The arm of a palletizing robot is bolted to a plate that overhangs its round pedestal. Each corner of the plate needs support from below.

1. Datum: the corner where the pedestal's vertical wall, 580 mm outside diameter, meets the plate's underside. The plate reaches 156 mm out from there.
2. Two M20 bolts pass through the plate, 71 and 76 mm out, one 45 mm to each side of the part's mid-plane. Their heads are underneath, and a 40 mm socket must fit over them.
3. Load: up to 27 kN up or down at the bolts, in an emergency stop.
4. Wall and plate are weldable mild steel. They are welded to each other along the datum corner before the part goes in.
5. Four to a pedestal, 1,600 a year. People reach past the edges when they tighten the bolts.

A flat triangular web between the two bolts carries the load straight into the wall. It is cut from 10 mm S235 plate, tumbled to take off the sharp edges, welded in and painted.

At 10 mm thick it leaves 40 mm from each bolt's centre to its face, enough for the 20 mm radius of the socket. It runs 130 mm out under the plate, well past the bolts and 26 mm short of the plate's corner.

It reaches 190 mm down the wall and meets it along the lower 175 mm. The moment there is 27 kN x 74 mm = 2.0 kN m. The web alone has a section modulus of 10 x 175² / 6 = 51,000 mm³, so it sees 39 MPa, which S235 bears easily. Both tips end in 12 mm flats, because a feather edge would burn away in welding.

The inner corner is cut off by 15 mm at 45 degrees. A square one would land on the weld between wall and plate: a bead with 7 mm legs would hold the web up to 7 mm off. The cut passes such a bead with (15 - 7) / √2 = 5.7 mm to spare.

CAD program (build123d, mm):

```python
"""Gusset."""

import math
from collections import namedtuple
from build123d import *

LEAD = 0.6                      # lead-in chamfers
RING_LEAD, RING_SLOPE = 3, math.tan(math.radians(30))
DOWEL_FLOAT = 0.5               # each way, in the slot of a dowel that only clocks its piece
UP = (0, 0, 1)


def polar(r, angle, about=(0, 0)):
    return about[0] + r * math.cos(math.radians(angle)), about[1] + r * math.sin(math.radians(angle))


Seat = namedtuple("Seat", "at way d depth cored fit sealed", defaults=(0, False, False))   # milled round; cored: the opening that is there before; sealed: an O-ring slides in
Flat = namedtuple("Flat", "at way along length width depth")                # faced strip
Slit = namedtuple("Slit", "at way inward length width depth")               # sawn inward from `at`, square to `way`
Slot = namedtuple("Slot", "at way along d depth")                           # milled for a dowel; `along` points to the round fit that it pairs with
Drilled = namedtuple("Drilled", "at way d depth tap thread ream pitch", defaults=(0, 0, False, None))


def spun(points):
    """The solid that an outline of (r, z) points gives about Z."""
    return Solid.revolve(Face(Wire.make_polygon([(r, 0, z) for r, z in points])), 360, Axis.Z)


def cutter(f):
    if isinstance(f, Flat):
        return Plane(f.at, f.along, f.way).location * Pos(-f.length / 2, -f.width / 2, -1) * Solid.make_box(f.length, f.width, f.depth + 1)
    if isinstance(f, Slit):
        return Plane(f.at, f.inward, f.way).location * Pos(-1, -f.length / 2 - 1, -f.width / 2) * Solid.make_box(f.depth + 1, f.length + 2, f.width)
    r = f.d / 2
    if isinstance(f, Slot):
        return prism([(x, 0, r) for x in (-DOWEL_FLOAT, DOWEL_FLOAT)], -0.5, f.depth, on=Plane(f.at, f.along, f.way))
    if isinstance(f, Seat):
        wide, deep = (RING_LEAD * RING_SLOPE, RING_LEAD) if f.sealed else (LEAD, LEAD)
        points = [*([(r + wide, -0.5), (r + wide, 0), (r, deep)] if f.fit else [(r, -0.5)]), (r, f.depth), (0, f.depth)]
    else:
        mouth = [(f.tap / 2, -0.5), (f.tap / 2, f.thread), (r, f.thread)] if f.tap else [(r, -0.5)]
        points = [*mouth, (r, f.depth - 0.15 * f.ream), (0, f.depth - 0.15 * f.ream + 0.3 * f.d)]
    return Plane(f.at, z_dir=f.way).location * spun([(0, -0.5), *points])


def machine(features):
    """Cuts faces and seats one by one, then all holes, from the part being built."""
    large = [f for f in features if isinstance(f, (Flat, Slit)) or f.d > 26]
    for f in large:
        add(cutter(f), mode=Mode.SUBTRACT)
    for kind in (Seat, Slot, Drilled):
        if small := [cutter(f) for f in features if isinstance(f, kind) and f not in large]:
            add(small, mode=Mode.SUBTRACT)


def outline(discs, inset=0.0, z=0.0):
    """The anticlockwise belt round circles (x, y, r); a negative r is a hollow curve."""
    discs = [(x, y, r - inset) for x, y, r in discs]
    if len(discs) == 1:
        return Wire.make_circle(discs[0][2], Plane((*discs[0][:2], z)))
    pairs = list(zip(discs, discs[1:] + discs[:1]))
    normals = [math.degrees(math.atan2(b[1] - a[1], b[0] - a[0]) - math.acos((a[2] - b[2]) / math.dist(a[:2], b[:2]))) for a, b in pairs]
    on = lambda disc, angle: (*polar(disc[2], angle, disc), z)
    edges = []
    for k, (a, b) in enumerate(pairs):
        sweep = (normals[k] - normals[k - 1]) % 360 - 360 * (a[2] < 0)
        edges += [Edge.make_three_point_arc(on(a, normals[k - 1]), on(a, normals[k - 1] + sweep / 2), on(a, normals[k])),
                  Edge.make_line(on(a, normals[k]), on(b, normals[k]))]
    return Wire(edges)


def corners(*points):
    """The circles of an anticlockwise polygon with rounded corners (x, y, r)."""
    discs = []
    for k, (x, y, r) in enumerate(points):
        a, b = ((Vector(p[0] - x, p[1] - y)).normalized() for p in (points[k - 1], points[(k + 1) % len(points)]))
        turn = b.cross(a).Z
        discs.append((x + (a.X + b.X) * r / abs(turn), y + (a.Y + b.Y) * r / abs(turn), math.copysign(r, turn)))
    return discs


def lofted(discs, levels, low=0, high=0, on=Plane.XY):
    """A loft through an outline at levels (z, inset), with its lower and upper edges rounded."""
    solid = Solid.make_loft([outline(discs, inset, z) for z, inset in levels], ruled=True)
    for radius, end in ((low, 0), (high, -1)):
        if radius:
            solid = solid.fillet(radius, solid.faces().sort_by(Axis.Z)[end].edges())
    return on.location * solid


def prism(discs, z0, z1, low=0, high=0, on=Plane.XY):
    return lofted(discs, [(z0, 0), (z1, 0)], low, high, on)


def blank(discs, *holes):
    """A flat outline with round holes, each given as (diameter, centres)."""
    with BuildSketch() as sketch:
        add(Face(outline(discs)))
        for d, centres in holes:
            with Locations(*centres):
                Circle(d / 2, mode=Mode.SUBTRACT)
    return sketch.sketch


GUSSET_T = 10


def gusset_blank():
    """The inner corner is cut off, to clear the weld between wall and plate."""
    return blank(corners((0, -15, 1), (0, -190, 1), (12, -190, 3), (130, -12, 3), (130, 0, 1), (15, 0, 1)))


sketch = gusset_blank()
thickness = GUSSET_T
holes = ()

with BuildPart() as part:
    extrude(sketch, thickness, dir=UP)
    machine(holes)

result = part.part
```
